- Carries a depth camera beside a robot's gripper. The picture must not shake as the wrist moves.
- Datum: the tool axis; x and y along the sides of the gripper's box.
- Clamped between a 36 mm spigot and the top of the 70 x 70 mm box, by four M4 screws on a 24 mm circle, at 45° to x. The spigot sits in an adapter 62 mm in diameter, level with its lower face.
- An open channel for the camera's lead runs outward across the lower faces of spigot and adapter. This part has to close it.
- The box's four corner screws, M3 and flush, lie at (±28.5, ±28.5). They must stay free for a key.
- A thin supply lead passes along the axis.
- Camera: 90 x 25 x 25 mm, 75 g, centred 135 mm from the axis, 5° off x toward -y, long side across. Two M3 threads 45 mm apart in its back.
- Wet leaves brush past. Quantity: 30 a year.

Stiffness decides the thickness. From the box's edge the camera hangs 100 mm out. A 3 mm aluminium blade 40 mm wide has I = 40 x 3³ / 12 = 90 mm⁴, so 0.75 N bends it by 0.75 x 100³ / (3 x 69,000 x 90) = 0.04 mm. That is steady enough, and a flat plate hides little of the plant.

So it is one laser-cut piece of 6061-T6, deburred and anodised, with no bends to hold to an angle. Its root is a 62 mm disc that covers the lead's channel. The blade narrows toward the camera and widens again to 58 mm, to carry the two 3.4 mm holes.

The 5° goes into the hole pattern: the four 4.5 mm holes are turned against the blade, and the box stays square. One corner screw then falls under the blade's edge, where a 9 mm round notch frees it. An 8 mm hole on the axis passes the supply lead. There is also a 24 x 6 mm slot short of the camera.

CAD program (CadQuery, mm):

```python
"""Camera arm. x runs along the blade, 5° off the brief's x toward -y. z = 0 is the face against spigot and adapter, and z runs down toward the box."""

import cadquery as cq

ADAPTER_D = 62
ADAPTER_PCD = 24
ARM_T = 3
BOX = 70
POST = 12
POST_AT = BOX / 2 - POST / 2 - 0.5
CAMERA_FEED_HOLE = 8
CAMERA_X = 135
CAMERA_SKEW = 5
CAMERA_SCREWS = 45
ARM_END = 156
CLEAR = {2: 2.4, 2.5: 2.9, 3: 3.4, 4: 4.5, 5: 5.5, 6: 6.6, 8: 9}

CORNERS = [(sx * POST_AT, sy * POST_AT) for sx, sy in ((1, 1), (-1, 1), (-1, -1), (1, -1))]

half = [(0, 27), (CAMERA_X - 30, 20), (CAMERA_X - 12, 29), (CAMERA_X + 12, 29), (ARM_END, 14)]
blade = (
    cq.Workplane("XY")
    .polyline(half + [(x, -y) for x, y in half[::-1]])
    .close()
    .extrude(ARM_T)
)
blade = blade.edges("|Z").filter(lambda e: e.Center().x > CAMERA_X - 20).fillet(4)
blade = blade.edges("|Z").filter(lambda e: abs(e.Center().x - (CAMERA_X - 30)) < 0.1).fillet(40)

# room for the box's corner screws
corner_room = (
    cq.Workplane("XY")
    .pushPoints([at for at in CORNERS if at[0] > 0])
    .circle(9 / 2)
    .extrude(ARM_T)
    .rotate((0, 0, 0), (0, 0, 1), CAMERA_SKEW)
)

oblong = (
    cq.Workplane("XY")
    .box(24, 6, ARM_T, centered=(True, True, False))
    .edges("|Z")
    .fillet(2.9)
    .translate((CAMERA_X - 30, 0, 0))
)

result = (
    cq.Workplane("XY")
    .circle(ADAPTER_D / 2)
    .extrude(ARM_T)
    .union(blade)
    .polarArray(ADAPTER_PCD / 2, 45 + CAMERA_SKEW, 360, 4)
    .circle(CLEAR[4] / 2)
    .cutThruAll()
    .pushPoints([(CAMERA_X, side * CAMERA_SCREWS / 2) for side in (1, -1)])
    .circle(CLEAR[3] / 2)
    .cutThruAll()
    .pushPoints([(0, 0)])
    .circle(CAMERA_FEED_HOLE / 2)
    .cutThruAll()
    .cut(corner_room)
    .cut(oblong)
)
```
